Ballast is needed for an underwater vehicle, in equal pieces that one person can lift and place. Each should take away between 8 and 9 kg of buoyancy in sea water.

The same piece goes to two places. At the stern, three are stacked across two rails, each 45 mm wide, whose centres are 250 mm apart. On each of two shelves, 381 × 250 mm, four are stacked; these come out when a customer adds payload. Both places offer four M10 threads in a rectangle of 250 × 170 mm, the 250 along the shelf's long side. The stack must not overhang a shelf.

A stack sees 2 g when the vehicle is hoisted. It stays in sea water for weeks at a time, next to aluminium. With eleven to a vehicle, we need 33 a year.

Cheap mass is the whole purpose, so the material is mild steel, painted to keep the sea and the aluminium away from it. Lead would be smaller, but it is soft under screw heads and unpleasant to handle.

The plate is laser-cut at 220 × 295 × 19.05 mm. It weighs just under 10 kg, or 8.4 kg in water, which one person can lift. The 295 mm length covers both rails to their outer edges, and the 220 mm width stays inside the 250 mm shelf.

Four 11 mm holes on 250 × 170 mm let one set of M10 screws run through a whole stack, so adding or removing a plate only changes the screw length. Four plates at 2 g weigh about 760 N, which is little for four M10 screws. The corners have a 10 mm radius for the hands that carry it. Left sharp as cut, the outer edges of both faces would cut those hands, and paint would draw thin on them and soon let the sea in. So they are rounded to a 2 mm radius before the plate is painted.

CAD program (build123d, mm):

```python
"""Trim weight."""

from collections import namedtuple
from functools import cache
from build123d import *

SLIDE = (-2, 6)
PLATE = 19.05
HALF = PLATE / 2
EDGE_R = 2  # on the outer edges of both faces, for the hands that carry the plate and for its paint
RAIL = 45
RAIL_Y = 125
TRIM_L = 220
TRIM_EDGE = 25
UNF = 15.875
PITCH = {4: 0.7, 5: 0.8, 6: 1, 8: 1.25, 10: 1.5, 12: 1.75, UNF: 1.411, 16: 2}
CLEARANCE = {4: 4.5, 5: 5.5, 6: 6.6, 8: 9, 10: 11, 12: 13.5}
SUNK_HEAD = 2.24  # ISO 10642
Bore = namedtuple("Bore", "kind size at along depth slide", defaults=[0])
X = Vector(1, 0, 0)
Z = Vector(0, 0, 1)
SIDES = (-1, 1)


def bore(kind, size, at, along, depth):
    return Bore(kind, size, Vector(at), Vector(along).normalized(), depth)


def moved(holes, shift):
    return [h._replace(at=h.at + Vector(shift)) for h in holes]


def mirrored(holes):
    return [h._replace(at=Vector(h.at.X, -h.at.Y, h.at.Z), along=Vector(h.along.X, -h.along.Y, h.along.Z)) for h in holes]


def both(holes):
    return holes + mirrored(holes)


def drill_size(h):
    return round(h.size - PITCH[h.size], 1) if h.kind == "tap" else CLEARANCE[h.size] if h.kind in ("clear", "sunk") else h.size


def drill_depth(h):
    return h.depth + (2.5 * PITCH[h.size] if h.kind == "tap" else 2 if h.kind in ("clear", "sunk") else 0)


def slot_plane(h):
    return Plane(h.at, x_dir=(X - h.along * h.along.X) * h.slide, z_dir=h.along)


@cache
def sunk_slot(size, depth):
    r, mouth = CLEARANCE[size] / 2, SUNK_HEAD * size / 2
    with BuildPart() as slot:
        for half, z in ((mouth + 1, -1), (r, mouth - r), (r, depth + 3)):
            with BuildSketch(Plane((sum(SLIDE) / 2, 0, z))):
                SlotCenterToCenter(SLIDE[1] - SLIDE[0], 2 * half)
        loft(ruled=True)
    return slot.solid()


def drill(holes, free_form=False):
    """Cuts the holes in the part that is being built. A free-form skin is cut by splines."""
    cutters = [slot_plane(h) * sunk_slot(h.size, h.depth) for h in holes if h.slide]
    for h in (h for h in holes if not h.slide):
        r, deep, mouth = drill_size(h) / 2, drill_depth(h), SUNK_HEAD * h.size / 2
        side = {"tap": [(h.size / 2, -2), (h.size / 2, h.depth), (r, h.depth)], "sunk": [(mouth + 1, -1), (r, mouth - r)]}.get(h.kind, [(r, -2)])
        section = Face(Wire.make_polygon([(p, 0, q) for p, q in [(0, side[0][1]), *side, (r, deep), (0, deep + 0.6 * r)]]))
        cutters.append(Plane(h.at, z_dir=h.along) * Solid.revolve(section, 360, Axis.Z))
    add([c.transform_geometry(Matrix()) for c in cutters] if free_form else cutters, mode=Mode.SUBTRACT)


def trim_screws(count):
    """Through a stack of that many plates, about the middle of its underside."""
    return both([bore("clear", 10, (side * (TRIM_L / 2 - TRIM_EDGE), -RAIL_Y, count * PLATE), -Z, count * PLATE) for side in SIDES])


def trim_outline():
    with BuildSketch() as outline:
        RectangleRounded(TRIM_L, 2 * RAIL_Y + RAIL, 10)
    return outline.sketch


TRIM_HOLES = moved(trim_screws(1), -Z * HALF)
outline = trim_outline()
holes = TRIM_HOLES
plane = Plane.XY
thickness = PLATE

with BuildPart() as part:
    extrude(plane * outline, amount=thickness / 2, dir=plane.z_dir, both=True)
    fillet(part.faces().filter_by(plane).edges(), EDGE_R)
    if holes:
        drill(holes)

result = part.part
```
